A robot joint has a gap between its turning halves that must keep out dust and splashes. A plastic ring closes it by rubbing on the far side. Something has to keep pushing that ring across as it wears.

- This part sits between the housing's flat end face, 111 mm inside and 118 mm outside, and the plastic ring, 112 mm inside and 118 mm outside.
- The two faces are 2 mm apart when assembled, and the distance varies a little from joint to joint.
- Housing and plastic ring turn together, so nothing slides on this part.
- A rubber band surrounds it.
- Splash water must not soak through.
- 3,000 pieces a year.

Nothing rubs here, so a soft spring that also seals is all that is needed. Closed-cell foam does both and does not soak up water. A steel spring would push as well, but leave the gap open.

The ring is 3 mm thick and is squeezed to 2 mm, a third of its height. That keeps it pressing when the gap opens slightly or the plastic ring wears. How hard it presses, and the drag this adds to the joint, are to be tested.

It covers the housing's end face exactly, from 111 to 118 mm, so no foam hangs into the bore. At 3.5 mm wide and with square edges, it is cut from sheet with a steel-rule die in one stroke.

The part in CadQuery (millimetres):

```python
"""Large foam ring."""

import cadquery as cq

mouth_r = 59
gear_r = 55  # strain wave gear
LEAD = 0.5  # lead-in chamfer
GASKET = 3

inner_r = gear_r + LEAD
outer_r = mouth_r

result = cq.Workplane("XY").circle(outer_r).circle(inner_r).extrude(GASKET)
```
